The mast of a wrapping robot is a steel box column, 80 mm long and 50 mm wide, that has to be bolted to a table and come off again for repairs. Positions are from the rear axle's plane, forward, and from the centreline. The column stands from -16 to 64 mm, centred sideways. The table has six M10 threads at -29, 20 and 92 mm, 50 mm to each side. A lift chain, 15 mm wide, passes down and up at -11 and 51 mm, 50 mm to the right, and a bundle of cables 28 mm across rises at 97 mm, 12 mm to the left. The opening round the mast reaches from -48 to 126 mm and 82 mm to each side. Braking in reverse tips the mast backward with 600 N m. 200 a year.

A plate welded under the column spreads the tipping moment to the six screws. It is laser-cut from S235, 162 x 152 mm, which fits the opening with room to pass.

Tipping backward, the plate turns about its rear edge and the front pair of screws holds it: 600 N m / 134 mm is 4.5 kN, or 2.2 kN each. Each screw stands about 37 mm from the column's corner. At 12 mm thick the plate is bent there to about 50 MPa, and to twice that where the cable hole takes half the strip. S235 bears both.

The chain gets two openings of 18 x 24 mm with rounded corners, and the cables a hole of 34 mm. The screw holes are 11 mm, so the welded mast can shift a little on the table's threads.

The model, in CadQuery:

```python
"""Mast foot."""

import math
import cadquery as cq

SIDES = (-1, 1)  # right, left
CLEAR = {3: 3.4, 4: 4.5, 5: 5.5, 6: 6.6, 8: 9, 10: 11, 12: 13.5}  # ISO 273 medium


def sin(angle):
    return math.sin(math.radians(angle))


def grid(us, vs):
    return [(u, v) for u in us for v in vs]


MAST_X = (-45, 123)
MAST_Y = 79
MAST_T = 3
MAST_FOOT_T = 12
FLANGE_X, FLANGE_Y = (MAST_X[0] + MAST_T, MAST_X[1] - MAST_T), MAST_Y - MAST_T
FOOT_BOLTS = grid((-29, 20, 92), (-50, 50))
FEED = (97, 12)
FEED_D = 34
CHAIN_PITCH = 12.7
SPROCKET_TEETH = 15
CHAIN_X = 20
CHAIN_Y = -50
SPROCKET_R = CHAIN_PITCH / 2 / sin(180 / SPROCKET_TEETH)
CHAIN_HOLES, CHAIN_HOLE = [(CHAIN_X + s * round(SPROCKET_R), CHAIN_Y) for s in SIDES], (18, 24)


def chain_ways(t):
    return cq.Workplane("XY").pushPoints(CHAIN_HOLES).rect(*CHAIN_HOLE).extrude(t).edges("|Z").fillet(5)


def flange(t):
    return (
        cq.Workplane("XY", origin=(FLANGE_X[0], 0, 0))
        .box(FLANGE_X[1] - FLANGE_X[0], 2 * FLANGE_Y, t, centered=(False, True, False))
        .edges("|Z")
        .fillet(5)
    )


foot = (
    flange(MAST_FOOT_T)
    .cut(chain_ways(MAST_FOOT_T))
    .faces(">Z")
    .workplane(origin=(0, 0, 0))
    .pushPoints([FEED])
    .hole(FEED_D)
    .pushPoints(FOOT_BOLTS)
    .hole(CLEAR[10])
)

result = foot
```
